This is the fixed core behind the frame's head of a micrometer. Distances run back from the head's rear face.

- Head: 10 mm H6 bore, free for 8.5 mm ahead of the face, but with a 7.8 mm tube on its axis up to the face.
- 0 to 4: lock ring, bore 11.4. Inside it, centred at 2, a clamp 3 mm long and 7.6 mm across flats goes in crosswise. It may turn about 1 degree.
- 4 to 35: scale sleeve, bore 10.5, held by a 1 mm snap ring for 10 mm shafts and a leaf spring, 19 x 3.2 mm and 0.9 mm high as fitted.
- Spindle screw, M7 x 0.5: it covers 5.5 to 47.5 when closed and 30.5 to 72.5 when open, and must stay fully engaged.
- Wear adjuster: M10 x 0.5 nut with a 5 degree inner cone, 8.9 to 8.6 mm. It sits at 38.3 to 46.8 when new and moves up to 1.3 mm forward; the thread is its first 4.5 mm, the cone its last 1.5 mm.
- At 47 the thimble stops against this part. Its bore is 12.6 mm.

Axial load 15 N; 4,000 a year.

One turned piece of 42CrMo4 carries everything on a common axis. Its 10.03 mm spigot, 8 mm long, is ground for a press fit, and a shoulder seats on the head.

The bores step down from the front, so they are drilled from one end: 8 mm over the tube, 7.2 mm clear of the screw, then 14 mm of M7 x 0.5 thread at the tail. Those 14 mm stay engaged at both ends of the travel.

A broached window, 3.2 x 7.67 mm, leaves the clamp 0.07 mm of play on its flats, about 1 degree. Behind it a 10.47 mm seat carries the sleeve. The leaf's pocket is cut to 4.1 mm from the axis, which leaves only 0.5 mm over the bore; a deeper pocket would soon break through.

Four slits, 0.5 mm wide and 9 mm long, let the tail close. Its last 4 mm taper from 9.3 to 8.6 mm to match the adjuster's cone. Grooves take the snap ring and give the outer thread its run-out.

The part in OpenSCAD (millimetres):

```openscad
// Barrel. X runs back along the axis from the spigot's front end; the head's rear face is at x = 8.

$fn = 96;
eps = 0.001;

SCREW_D = 7;
PRESS = 0.03;
RUN = 0.03;
END_PLAY = 0.1;
EDGE = 0.3;
HEAD_BORE = 10;
SPIGOT_L = 8;
JOURNAL_D = 11.2;
BARREL_D = 10.5;
BARREL_L = 55;
SPIGOT_BORE = 8;
BARREL_BORE = 7.2;
NUT_L = 14;
// M10 x 0.5
TAIL_D = 10;
TAIL_L = 10;
RELIEF_W = 1.1;
RELIEF_D = 9.3;
CONE_L = 4;
CONE_D = [9.3, 8.6];
SLIT_W = 0.5;
SLIT_L = 9;
RING_L = 4;
CLAMP_L = 3;
CLAMP_W = 7.6;
WINDOW_R = 0.15;
KEY_PLAY = 0.07;  // of the ground flats in the window; it is all the play that the locked spindle has
SLEEVE_L = 31;
CLIP_D = 9.6;
CLIP_T = 1;
POCKET_X = 27;
POCKET_L = 21.5;
POCKET_W = 3.5;
POCKET_FLOOR = 4.1;
CLIP_X = SPIGOT_L + RING_L + SLEEVE_L;
TAIL_X = BARREL_L - TAIL_L;
CONE_X = BARREL_L - CONE_L;
WINDOW_X = SPIGOT_L + RING_L / 2;
WINDOW_L = CLAMP_L + 2 * END_PLAY;
WINDOW_W = CLAMP_W + KEY_PLAY;

// One diameter of a profile, with a chamfer at either end.
function band(x0, x1, d, front = 0, rear = 0) =
    let (r = d / 2)
    concat(
        front > 0 ? [[x0, r - front]] : [],
        [[x0 + front, r], [x1 - rear, r]],
        rear > 0 ? [[x1, r - rear]] : []
    );

function reversed(points) = [for (i = [len(points) - 1 : -1 : 0]) points[i]];

// The half section between an outer and an inner profile.
module section(outside, inside) {
    polygon(concat(inside, reversed(outside)));
}

// The half section of the ring that a groove takes out of the barrel.
module groove(x, width, d) {
    translate([x, d / 2]) square([width, 1]);
}

// Turns a half section, drawn as [x, radius], about the X axis.
module revolve() {
    rotate([0, 90, 0]) rotate_extrude() mirror([1, -1, 0]) children();
}

SPIGOT_RELIEF = [SPIGOT_L - 0.8, 0.8, HEAD_BORE - 0.3];
CLIP_GROOVE = [CLIP_X, CLIP_T + END_PLAY, CLIP_D];
TAIL_RELIEF = [TAIL_X, RELIEF_W, RELIEF_D];
BARREL = concat(
    band(0, SPIGOT_L, HEAD_BORE + PRESS, EDGE),
    band(SPIGOT_L, SPIGOT_L + RING_L, JOURNAL_D),
    band(SPIGOT_L + RING_L, CLIP_X, BARREL_D - RUN),
    band(CLIP_X, CONE_X, TAIL_D, 0, (TAIL_D - CONE_D[0]) / 2),
    [[BARREL_L, CONE_D[1] / 2]]
);
SPIGOT_BORE_L = WINDOW_X - WINDOW_L / 2 + eps;  // just runs into the window
BARREL_INSIDE = concat(
    band(0, SPIGOT_BORE_L, SPIGOT_BORE),
    band(SPIGOT_BORE_L, BARREL_L - NUT_L, BARREL_BORE),
    band(BARREL_L - NUT_L, BARREL_L, SCREW_D)
);

module barrel() {
    revolve() difference() {
        section(BARREL, BARREL_INSIDE);
        for (sizes = [SPIGOT_RELIEF, CLIP_GROOVE, TAIL_RELIEF])
            groove(sizes[0], sizes[1], sizes[2]);
    }
}

// window for the split clamp
module window() {
    translate([WINDOW_X, 0, 0])
        linear_extrude(height = 2 * JOURNAL_D, center = true)
            offset(r = WINDOW_R) offset(delta = -WINDOW_R)
                square([WINDOW_L, WINDOW_W], center = true);
}

// four slits let the nut close
module slits() {
    translate([BARREL_L, 0, 0]) {
        cube([2 * SLIT_L, JOURNAL_D, SLIT_W], center = true);
        cube([2 * SLIT_L, SLIT_W, JOURNAL_D], center = true);
    }
}

module pocket() {
    translate([POCKET_X, POCKET_FLOOR, 0])
        rotate([-90, 0, 0])
            linear_extrude(height = 2)
                hull()
                    for (side = [-1, 1])
                        translate([side * (POCKET_L - POCKET_W) / 2, 0]) circle(d = POCKET_W);
}

difference() {
    barrel();
    window();
    slits();
    pocket();
}
```
